A toy robot's base block is an open tray holding two magnets, and this piece closes it for good, 100,000 times a year. With the middle of the block's underside as datum, the tray's recess is 53.6 mm wide, runs from 1.2 to 34.8 mm up, has its lower corners cut at 45 degrees by 8.3 mm and a 25.4 mm wide slot from the top down to 16.8 mm; its 0.7 mm ledge lies 1.8 mm deep, level with two 4.6 mm posts at 18 mm either side and 16 mm up, and with 0.95 mm walls round two pockets, 9 mm wide and 4.6 mm deep, starting at 1.9 mm up and at 16.1 mm down. The 8 mm discs stand on edge there, centred 10 mm behind the tray's rim, with a fin of the tray 14.5 mm behind it to stop them going deeper, and neither they nor water may pass after an 850 mm drop or 1 kg falling 100 mm. A notch 3.2 mm wide and 1.5 mm deep from the rim, in the recess's lower edge, centred 15.5 mm left of the middle as one faces the cover, leaves 0.4 mm beyond the cover's edge for the stump of its gate.

Everything here serves the seal. The cover is a flat ABS injection moulding, 1.5 mm thick, welded ultrasonically because screws would leave holes and loose parts. It sits in the recess with 0.15 mm of play a side, and a 0.3 mm chamfer eases its outer edge. Its gate goes opposite the tray's notch, at x = 15.5 in the program, and the stump may stand out 0.25 mm at most, as the cover's play can take 0.15 mm of the notch's 0.4 mm. The stump must also keep to the outer 1.2 mm of the cover's thickness: the weld sinks the cover by 0.3 mm, and the notch is only 1.5 mm deep.

A pointed bead 0.3 mm high melts under the horn. It runs round the whole edge against water, along the walls of each pocket so that each magnet has its own closed room, and round both posts, which then support the cover against a thumb or a falling weight. With the bead, the cover fills the 1.8 mm recess; the weld sinks it 0.3 mm below the rim.

A thin tab reaches into each pocket, to 5.8 mm behind the rim once the cover is welded. The disc's edge starts at 6 mm, so the tab keeps it near the middle with 0.2 mm to spare.

CAD program (CadQuery, mm):

```python
"""Cross block cover, lying on its outer face at z = 0.

x = 0, y = 0 is the middle of the block's underside; y runs up the block and z into the tray.
"""

import math
import cadquery as cq

WALL = 1.5  # thickness of the cover
DRAFT = 0.5  # degrees, on the sides of the tabs
RIB = 0.95
TAB = 0.8
INNER_R = 0.6
PLAY = 0.15  # a side, between the cover and the tray's lip
LEAD_IN = 0.3  # chamfer of the outer edge, and fillet at the roots of the tabs
BEAD_H, BEAD_TIP, BEAD_FLANK = 0.3, 0.15, 30  # energy director of 60 degrees
TRAY_LIP = 1.2  # rim round an inset cover
TRAY_WALL = 1.9  # lip and the ledge for the bead, unbroken all round
CORNER_R = 2.4  # corners of a tray's outline
POST_D = 4.6  # hollow posts in the trays, to which the covers are welded too
DISC_POCKET = (9, 4.6)
BASE_H, BASE_T = 36, 20
CROSS_L, CROSS_BEVEL = 56, 9
SLOT_W, SLOT_R = 23, 2
CROSS_TOP_R = 1.5
CROSS_POSTS = [(x, 16) for x in (-18, 18)]
SLOPE = math.tan(math.radians(DRAFT))
BEAD_ROOT = BEAD_TIP + 2 * BEAD_H * math.tan(math.radians(BEAD_FLANK))
LEDGE = WALL + BEAD_H
COVER_EDGE = TRAY_LIP + PLAY
BEAD_LINE = COVER_EDGE + BEAD_ROOT / 2  # the bead's outer flank leads the cover in
CROSS_POCKETS = [((0, BASE_H / 2 - TRAY_WALL), -90), ((0, TRAY_WALL), 90)]  # middle of the wall that each disc lies against, and the way into the block in degrees


def inset(outline, by, least_r=0):
    """The outline drawn inward, with no corner tighter than least_r."""
    inner = outline.offset2D(-by - least_r)[0]
    if least_r:
        inner = inner.offset2D(least_r)[0]
    return inner


def strip(x0, x1, width):
    return cq.Workplane("XY").center((x0 + x1) / 2, 0).rect(x1 - x0, width).val()


def disc(d):
    return cq.Workplane("XY").circle(d / 2).val()


def tapered(plan, start, end, angle=DRAFT):
    """The plan drawn from the height start to the height end, narrowing on its way."""
    return cq.Workplane(obj=plan).translate((0, 0, start)).toPending().extrude(end - start, taper=angle)


def rib(x0, x1, root, edge, thickness=RIB):
    """A drafted rib along x, from its root to its free edge."""
    return tapered(strip(x0, x1, thickness + 2 * SLOPE * abs(root - edge)), root, edge)


def bead(outline, line, root, tip):
    """A ridge that follows the outline, line inside it."""
    ridge = tapered(inset(outline, line - BEAD_ROOT / 2, INNER_R), root, tip, BEAD_FLANK)
    return ridge.cut(tapered(inset(outline, line + BEAD_TIP / 2, BEAD_TIP + BEAD_ROOT / 2), tip, root, BEAD_FLANK))


def pocket_bead(size, back, root, tip):
    """A closed ridge along the middle of a pocket's three walls; its fourth side lies back behind the face that the magnet bears on."""
    width, depth = size
    return bead(strip(-back - RIB / 2, depth + RIB, width + 2 * RIB), RIB / 2, root, tip)


def cross_outline():
    x = CROSS_L / 2
    slot = (
        cq.Workplane("XY").center(0, BASE_H).rect(SLOT_W, BASE_H).extrude(-1)
        .edges("|Z").fillet(SLOT_R)
    )
    return (
        cq.Workplane("XY")
        .polyline([(x - CROSS_BEVEL, 0), (x, CROSS_BEVEL), (x, BASE_H), (-x, BASE_H), (-x, CROSS_BEVEL), (CROSS_BEVEL - x, 0)])
        .close()
        .extrude(-1)
        .edges("|Z").edges("not >Y").fillet(CORNER_R)
        .cut(slot)
        .edges("|Z").edges(">Y").fillet(CROSS_TOP_R)
        .faces(">Z").wires().val()
    )


outline = cross_outline()
thickness = BASE_T
pockets = CROSS_POCKETS
posts = CROSS_POSTS

width, depth = DISC_POCKET

plate = (
    cq.Workplane(obj=inset(outline, COVER_EDGE, INNER_R)).toPending().extrude(WALL)
    .faces("<Z").edges().chamfer(LEAD_IN)
)
for (x, y), angle in pockets:
    tab = rib(2 * LEAD_IN, depth - 2 * LEAD_IN, WALL, (thickness - width) / 2, TAB)
    plate = plate.union(tab.rotate((0, 0, 0), (0, 0, 1), angle).translate((x, y, 0)))
inner_face = plate.faces("|Z").faces(">Z[-2]").val()
tab_roots = [edge for wire in inner_face.innerWires() for edge in wire.Edges()]
plate = plate.newObject(tab_roots).fillet(LEAD_IN)
plate = plate.union(bead(outline, BEAD_LINE, WALL, LEDGE))

# the pockets' beads end in the bead along the edge
within = cq.Workplane(obj=inset(outline, BEAD_LINE)).toPending().extrude(thickness)
for (x, y), angle in pockets:
    ridge = pocket_bead(DISC_POCKET, depth, WALL, LEDGE)
    ridge = ridge.rotate((0, 0, 0), (0, 0, 1), angle).translate((x, y, 0))
    plate = plate.union(ridge.intersect(within))
for x, y in posts:
    plate = plate.union(bead(disc(POST_D), RIB / 2, WALL, LEDGE).translate((x, y, 0)))

result = plate
```
